A telemetry modem, 39 × 80 × 30 mm and 120 g, rides on an open shelf on a helicopter's side and needs a cover that also keeps it in place. Take the shelf's surface and the modem's centre as datum. Low stops on the shelf stand 44.3 mm ahead and behind, and the airframe begins 27 mm inboard. A servo and its rods overhang the inboard half of the cover, at their lowest 61 mm above the shelf. The aerial socket is in the front face, 10 mm outboard and 12 mm up; the data socket is in the rear face, 9 mm inboard and 14 mm up. A 20 mm strap passes over the cover and under the shelf. A hard landing makes the modem push with 3.5 N. Dust and dew are normal, rain is not. Twenty-five are needed a year.

The cover has to locate a box, leave two plugs free and take a strap. At 25 a year a mould would not pay, so I sinter it in PA12 as one shell, open below, with 2 mm walls.

It is 88 mm long, which leaves 0.3 mm at each shelf stop, and 44 mm wide, which leaves 5 mm to the airframe for the strap. It stands 49 mm high, with 17 mm of air over the modem.

Posts in the four corners do the holding. They are cut away to the modem's shape with 0.25 mm of play at the sides and ends, and their undersides sit 0.2 mm above it. The strap presses the hood on the shelf, and the modem can't lift or slide.

The front has an opening 34 × 30 mm for the aerial plug. The rear one is 14 mm wide and 22 mm high, in line with the data socket. Both are open at the bottom, so the hood passes over the modem's sockets. It can't lift off in place: it would have to rise 30 mm to clear the modem, and the servo leaves 12 mm. To take it off, undo the strap, unscrew the aerial plug, pull the data plug and slide hood and modem outboard together. The top edges are rounded to 3 mm for the strap.

CAD program (CadQuery, mm):

```python
"""Modem hood."""

import cadquery as cq

MODEM_HOOD = (44, 88, 49)
MODEM = (39, 80, 30)
UP = (True, True, False)


def hood(size, radius, wall):
    """A shell with round corners that is open below."""
    outer, inner = (
        cq.Workplane("XY")
        .box(size[0] - 2 * inset, size[1] - 2 * inset, size[2] - inset, centered=UP)
        .edges("|Z")
        .fillet(radius - inset)
        .faces(">Z")
        .edges()
        .fillet(radius - 0.5 - inset)
        for inset in (0, wall)
    )
    return outer.cut(inner)


# corner stops
stops = (
    cq.Workplane("XY")
    .rect(MODEM_HOOD[0] - 6, MODEM_HOOD[1] - 9, forConstruction=True)
    .vertices()
    .rect(3, 6)
    .extrude(MODEM_HOOD[2] - 1.5)
)

modem = cq.Workplane("XY").box(MODEM[0] + 0.5, MODEM[1] + 0.5, MODEM[2] + 0.2, centered=UP)

wall_depth = (MODEM_HOOD[1] - MODEM[1]) / 2

# aerial socket
aerial_socket = cq.Workplane("XY", origin=(0, -MODEM_HOOD[1] / 2, 0)).box(
    34, wall_depth, MODEM[2], centered=(True, False, False)
)

# data socket
data_socket = cq.Workplane("XY", origin=(2, MODEM[1] / 2, 0)).box(
    14, wall_depth, 22, centered=False
)

result = (
    hood(MODEM_HOOD, 3.5, 2)
    .union(stops)
    .cut(modem)
    .cut(aerial_socket)
    .cut(data_socket)
)
```
